A welding arm stands on a post, and the post on a travelling steel deck. Design the plate that joins post and deck.

- The post is a square steel tube, 300 x 300 x 10 mm, centred on the plate and permanently joined to it.
- The deck is 30 mm thick and flat. It has eight M16 threads: in two rows 200 mm to either side of the post's axis, each with threads 50 and 150 mm to both sides of the middle.
- When the arm runs into an end stop, the post brings a tipping moment of 19 kN·m, in any direction.
- A power source, with its screw heads, stands 202 mm from the post's axis, beyond the ends of the rows.
- The post must come off the deck for service with ordinary keys.
- 50 a year.

The tipping moment decides the thickness. Tipped along the rows about the plate's edge, the farthest screw pulls with 19 × 340 / 389 = 16.6 kN. It sits 50 mm outside the tube's wall. Spread over a strip 90 mm wide and 25 mm thick, that is 16,600 × 50 / 9,375 = 89 MPa, about 40% of what S235 yields at.

The plate is 436 x 380 mm. The 380 mm leave a 40 mm ledge beside the tube for the weld and stay 12 mm clear of the power source. The 436 mm put 18 mm of plate beyond the screws' centres. Between the tube and a 24 mm screw head there are 38 mm, enough for a key.

Weldable S235 plate is laser-cut with 15 mm corners, and the eight 18 mm holes are drilled. The deck is flat and the screws clamp the plate down, so it isn't machined. It is painted after welding.

The part in CadQuery (millimetres):

```python
"""Riser foot."""

import cadquery as cq


def grid(xs, ys):
    return [(x, y) for x in xs for y in ys]


RISER_FOOT = (436, 380, 25)
RISER_POINTS = grid((-200, 200), (-150, -50, 50, 150))
M16_HOLE = 18

length, width, thickness = RISER_FOOT

foot = (
    cq.Workplane("XY")
    .box(length, width, thickness, centered=(True, True, False))
    .edges("|Z")
    .fillet(15)
    .cut(
        cq.Workplane("XY")
        .pushPoints(RISER_POINTS)
        .circle(M16_HOLE / 2)
        .extrude(thickness)
    )
)

result = foot
```
